A rubber seal at each end of a linear guide carriage needs a stiff plate inside it, so that screws can clamp it flat and its lips keep their place round the rail. Design that plate. y is from the rail's centre, z from a plane 4.6 mm above the bed.
- Rail: 20 wide with its top at z 13.4; waist 13 wide from z 2.4 to 5.6, spreading below. The rubber needs about 1.8 mm all round it to flex.
- Two M2 screws at y ±11, z 20.2, with heads 4 mm across, bear on the plate.
- An M6 grease nipple passes through at y 0, z 20.2, and seats on it.
- The rubber outline is 42.4 wide, from z 1 to 24.7, and should wrap the plate's edges except above the nipple.
- Coolant mist reaches the bare places.
- 120,000 a year.

A flat plate with a rail-shaped opening is a stamping, and at 120,000 a year the die is justified. I use DC01 sheet, 0.91 mm thick, zinc plated because the steel lies bare under the screw heads and round the nipple.

The opening keeps about 1.8 mm or more from the rail, which leaves the lips room to bend. The outer edge stands at least 0.85 mm inside the rubber's outline, so the rubber wraps it. Only above the nipple does a tab rise to z 24.4, to carry steel round the port.

The holes are 2.4 mm for the screws, which lets the seal be centred on the rail before tightening, and 6.5 mm for the nipple. Corners have a 0.6 mm radius, which is kinder to the punch. The narrowest place is the 0.95 mm web over the port, hardly more than the sheet's thickness, so the die trial has to prove it.

The part in FreeCAD (millimetres):

```python
"""Seal core."""

import FreeCAD as App
import Part
from FreeCAD import Vector

BOTTOM = 1
SCREW_CLEAR = 2.4
SEAL_SCREW = (11, 20.2)
CORNER = 2.2
PORT_Z = 20.2
SEAL_W = 42.4
SEAL_TOP = 24.7
CORE_TOP = 24.4
CORE_T, CORE_RIM = 0.91, 0.85
WINDOW_W = 8.2
CORE_PORT_D = 6.5
CORE_OPENING = [(8.8, 15.2), (11.8, 12.6), (11.8, 8.2), (8.6, 5), (8.6, 3), (9.8, BOTTOM + CORE_RIM)]
CORE_CORNER_R = 0.6


def both(*points):
    """Points of one side and their mirror images, in order round the section."""
    return [*points, *((-y, z) for y, z in reversed(points))]


def core_outline():
    y, low, high = SEAL_W / 2 - CORE_RIM, BOTTOM + CORE_RIM, SEAL_TOP - CORE_RIM
    return both(*CORE_OPENING, (y - CORNER, low), (y, low + CORNER), (y, high - CORNER), (y - CORNER, high),
                (WINDOW_W / 2 + CORE_RIM, high), (WINDOW_W / 2, CORE_TOP))


def hole(y, z, diameter):
    return Part.makeCylinder(diameter / 2, CORE_T, Vector(0, y, z), Vector(1, 0, 0))


points = [Vector(0, y, z) for y, z in core_outline()]
blank = Part.Face(Part.makePolygon(points + points[:1])).extrude(Vector(CORE_T, 0, 0))
corners = [e for e in blank.Edges if e.BoundBox.XLength > CORE_T / 2]
core = blank.makeFillet(CORE_CORNER_R, corners)

core = core.cut(hole(0, PORT_Z, CORE_PORT_D))
for y, z in both(SEAL_SCREW):
    core = core.cut(hole(y, z, SCREW_CLEAR))

result = core
Part.show(result)
```
